Floor for the middle of a drone's body, with a battery on its front half and a parcel bay at its rear. Coordinates: x aft, y from the centreline, z up from the ground.

- Underside at z 191, between frames at x -147 and 125. The shell there is about 131 mm wide inside at the front and 100 at the rear.
- Frame openings 3 mm high take tabs at |y| 12 to 24 in front and 18 to 30 behind. The front ones reach from |y| 11.9 to 36.1, and the next floor's tabs fill them from |y| 24 outward.
- Battery: 2.8 kg, 94 mm wide, rearmost face at x -20. A hard landing makes it press with about 125 N.
- Upright guides, 3 mm thick, stand at |y| 49 to 52 with 12 mm tabs at x -122 and -56. A stop stands at x -19.5 with 12 mm tabs at y ±22.
- Parcels of 100 x 80 mm pass upward, centred on x 54.
- The door below hangs on four M4 screws at x -6 and 114, y ±26, whose threads lie on this floor. It carries 1 kg.
- Annual quantity: 120.

The floor ties two frames to the shell and locates three upright pieces, so its slots matter more than its strength. Laser-cut 3 mm birch plywood gives both, with 0.1 mm of play a side at every tab. The front two share their openings with the next floor's tabs, so they are only 11.9 mm wide, from |y| 12 to 23.9. A full 12 mm tab that ends 0.1 mm short of its neighbour would start at |y| 11.9, right against the frame, and have no play there.

The parcel passes an opening of 102 x 84 mm, centred on its bay. Near the rear about 10 mm of wood is left on each side of it, and between 6 and 7 mm to the door's screw holes. Those are 4.5 mm wide. The threads lie on top, so the door's load presses them onto the floor rather than pulling on glue.

Two lightening windows under the battery are 76 mm wide. The pack is 94 mm wide, so it still rests on 9 mm along each side, and on a 12 mm bar between the windows. Their corners have 10 mm radii, so cracks don't start there.

The model, in build123d:

```python
"""Payload plate."""

import math
from bisect import bisect
from functools import cache
from itertools import accumulate
from build123d import *

CUT, KEEP = Mode.SUBTRACT, Mode.INTERSECT
SIDES = (-1, 1)  # left, right
GLUE = 0.1  # bond line
RIM = 0.09  # half the bond line between two formed halves
PLY = 3  # frames, floors, ribs and webs
TAB, TAB_PLAY = 12, 0.1  # plywood tabs, and their play a side
POD = [(-622, 3, 212, 218, 215, 2, 2, 0), (-620, 8, 208, 224, 215, 2.2, 2, 0), (-613, 17, 202, 235, 216, 2.7, 2.1, 0.03), (-598, 29, 194, 250, 218, 3.6, 2.2, 0.06),
       (-560, 48, 183, 277, 223, 4.8, 2.4, 0.1), (-510, 63, 176, 306, 231, 5.4, 2.6, 0.13), (-457, 73, 172, 332, 239, 5.4, 2.7, 0.16), (-400, 80, 170, 355, 247, 5, 2.8, 0.19),
       (-360, 83, 170, 364, 252, 4.4, 2.8, 0.19), (-300, 86, 170, 367, 255, 3.7, 2.8, 0.17), (-220, 87, 170, 373, 258, 3.3, 2.8, 0.14), (-140, 87, 171, 388, 262, 3, 2.8, 0.14),
       (-50, 86, 172, 402, 268, 2.9, 2.8, 0.14), (20, 84, 173, 400, 274, 2.9, 2.8, 0.13), (110, 77, 174, 383, 284, 2.9, 2.8, 0.1), (200, 65, 175, 370, 295, 2.9, 2.7, 0.08),
       (290, 49, 178, 358, 306, 2.7, 2.5, 0.04), (335, 42, 182, 352, 311, 2.5, 2.3, 0), (357, 38, 195, 349, 313, 2.4, 2.2, 0), (368, 36, 236, 347, 313, 2.3, 2.1, 0),
       (378, 33, 266, 345, 313, 2.1, 2, 0), (390, 30, 283, 343, 313, 2, 2, 0)]
SHELL = 1
POD_DRAFT = math.tan(math.radians(1.5))  # at crown and keel
ROOM = SHELL + GLUE
DOOR_XS = (-6, 114)
DOOR_Y = 26
DOOR_SCREWS = [(x, side * DOOR_Y) for x in DOOR_XS for side in SIDES]
PAYLOAD_WAY = (3, 105, -42, 42)  # passes a load of 100 x 80 x 110
MAIN_FRAME_X = -150
REAR_FRAME_X = 125
FLOOR_Z = 191
FLOOR_TOP = FLOOR_Z + PLY
FLOOR_TAB_Y = 24
STOP_TAB_Y = 22
CRUISE_PACK, CRUISE_PACK_X = (140, 94, 104), -90
RIBBON_T = 0.5
STOP_X = CRUISE_PACK_X + CRUISE_PACK[0] / 2 + RIBBON_T
GUIDE_Y = CRUISE_PACK[1] / 2 + 2
GUIDE_TAB_XS = (-122, -56)


def block(x0, x1, y0, y1, z0, z1, mode=Mode.ADD):
    add(Solid.make_box(abs(x1 - x0), abs(y1 - y0), abs(z1 - z0), Plane((min(x0, x1), min(y0, y1), min(z0, z1)))), mode=mode)


def rod(d, a, b, mode=Mode.ADD):
    """A round boss or hole from a to b."""
    way = Vector(b) - Vector(a)
    add(Solid.make_cylinder(d / 2, way.length, Plane(a, z_dir=way)), mode=mode)


def window(u0, u1, v0, v1, radius, plane=Plane.XY, w0=-500, w1=500, mode=CUT):
    """A rounded rectangle on that plane, from w0 to w1 along its normal."""
    face = Face(Wire.make_polygon([(u0, v0, w0), (u1, v0, w0), (u1, v1, w0), (u0, v1, w0)]))
    add(plane.location * Solid.extrude(face.fillet_2d(radius, face.vertices()) if radius else face, (0, 0, w1 - w0)), mode=mode)


def fair(rows, count):
    """Rows at even steps, on curves that pass through the given ones and never overshoot them."""
    steps = [math.hypot(b[0] - a[0], max(abs(v - u) for u, v in zip(a[1:4], b[1:4]))) ** 0.7 for a, b in zip(rows, rows[1:])]
    rates = [[(v - u) / h for u, v in zip(a, b)] for a, b, h in zip(rows, rows[1:], steps)]
    slopes = [rates[0], *([2 * p * q / (p + q) if p * q > 0 else 0 for p, q in zip(a, b)] for a, b in zip(rates, rates[1:])), rates[-1]]
    out = []
    for i in range(count):
        s, k = i * sum(steps) / (count - 1), 0
        while k < len(steps) - 1 and s > steps[k]:
            s, k = s - steps[k], k + 1
        t, h = s / steps[k], steps[k]
        out.append([(1 + 2 * t) * (1 - t) ** 2 * a + t * (1 - t) ** 2 * h * p + t * t * (3 - 2 * t) * b + t * t * (t - 1) * h * q for a, b, p, q in zip(rows[k], rows[k + 1], slopes[k], slopes[k + 1])])
    return out


def pod_side(x, half, low, high, mid, above, below, lean, count=8):
    """Points up the right side of one fuselage section, from keel to crown."""
    quarters = []
    for reach, power, slant in ((low - mid, below, 0), (high - mid, above, lean)):
        turns = [k * math.pi / 400 for k in range(201)]
        unit = [(math.cos(t) / (r := (abs(math.cos(t)) ** power + math.sin(t) ** power) ** (1 / power)), math.sin(t) / r) for t in turns]
        fine = [Vector(x, y := half * c * (1 - slant * s * s), mid + (reach - math.copysign(POD_DRAFT * y, reach)) * s) for c, s in unit]
        run = [0, *accumulate((b - a).length for a, b in zip(fine, fine[1:]))]
        spots = [(bisect(run, s := run[-1] * k / count) - 1, s) for k in range(1, count)]
        quarters.append([fine[0], *(fine[i] + (fine[i + 1] - fine[i]) * ((s - run[i]) / (run[i + 1] - run[i])) for i, s in spots), Vector(x, 0, mid + reach)])
    return quarters[0][:0:-1] + quarters[1]


@cache
def pod_net():
    """The right side of the fuselage as a net of points, each with its outward normal."""
    net = [pod_side(*row) for row in fair(POD, 49)]
    flip = lambda p: Vector(p.X, -p.Y, p.Z)
    out = []
    for i, row in enumerate(net):
        ring = [flip(row[1]), *row, flip(row[-2])]
        out.append([(p, (ring[j + 2] - ring[j]).cross(net[min(i + 1, len(net) - 1)][j] - net[max(i - 1, 0)][j]).normalized()) for j, p in enumerate(row)])
    return out


@cache
def pod(depth, x0, x1):
    """The fuselage's body between x0 and x1 and a little beyond, depth under its skin."""
    wires, net = [], pod_net()
    places = [row[0][0].X for row in net]
    rows = net[max(bisect(places, x0) - 2, 0):bisect(places, x1) + 2]
    for row in rows:
        side = pod_arc(row, depth, row is rows[0] or row is rows[-1], 0)
        wires.append(Wire([side, side.mirror(Plane.XZ)]))
    return Solid.make_loft(wires)


def pod_arc(row, depth, flat, rim=RIM):
    """The right side of a section, from keel to crown; a flat one stays in its plane."""
    side = [p - (Vector(0, n.Y, n.Z) / max(1 - n.X ** 2, 0.3) if flat else n) * depth for p, n in row]
    side[0], side[-1] = (Vector(q.X, rim, q.Z) for q in (side[0], side[-1]))
    ways = [Vector(0, 1, POD_DRAFT) * (side[1] - side[0]).length, Vector(0, -1, POD_DRAFT) * (side[-1] - side[-2]).length]
    return Edge.make_spline(side, ways, parameters=list(range(len(side))), scale=False)


def deck_blank(x0, x1, z, thick, narrow_z):
    """A level plate between x0 and x1 that fills the fuselage at height narrow_z."""
    face = section(pod(ROOM + 0.05, x0, x1), Plane.XY.offset(narrow_z), mode=Mode.PRIVATE).face()
    extrude(face.moved(Pos(0, 0, z - narrow_z)), thick, dir=(0, 0, 1))
    block(x0, x1, -100, 100, z - 1, z + thick + 1, KEEP)


def tabs(x, way, y, z, thick=PLY, sides=SIDES, length=PLY):
    for side in sides:
        block(x, x + way * length, side * y - TAB / 2, side * y + TAB / 2, z, z + thick)


def stop_slots(x=STOP_X):
    for side in SIDES:
        window(x - TAB_PLAY, x + PLY + TAB_PLAY, side * STOP_TAB_Y - TAB / 2 - TAB_PLAY, side * STOP_TAB_Y + TAB / 2 + TAB_PLAY, 0)


x0 = MAIN_FRAME_X + PLY
with BuildPart() as plate:
    deck_blank(x0, REAR_FRAME_X, FLOOR_Z, PLY, FLOOR_Z)
    for side in SIDES:  # narrower by the play, as the next floor's tabs fill the rest of these openings
        block(x0 - PLY, x0, side * (FLOOR_TAB_Y - TAB), side * (FLOOR_TAB_Y - TAB_PLAY), FLOOR_Z, FLOOR_TOP)
    tabs(REAR_FRAME_X, 1, FLOOR_TAB_Y, FLOOR_Z)
    for x in GUIDE_TAB_XS:
        for y in (GUIDE_Y, -GUIDE_Y - PLY):
            window(x - TAB / 2 - TAB_PLAY, x + TAB / 2 + TAB_PLAY, y - TAB_PLAY, y + PLY + TAB_PLAY, 0)
    stop_slots()
    window(*PAYLOAD_WAY, 3)
    for x in (-113, -55):
        window(x - 23, x + 23, -38, 38, 10)
    for x, y in DOOR_SCREWS:
        rod(4.5, (x, y, FLOOR_Z), (x, y, FLOOR_TOP), CUT)

result = plate.part
```
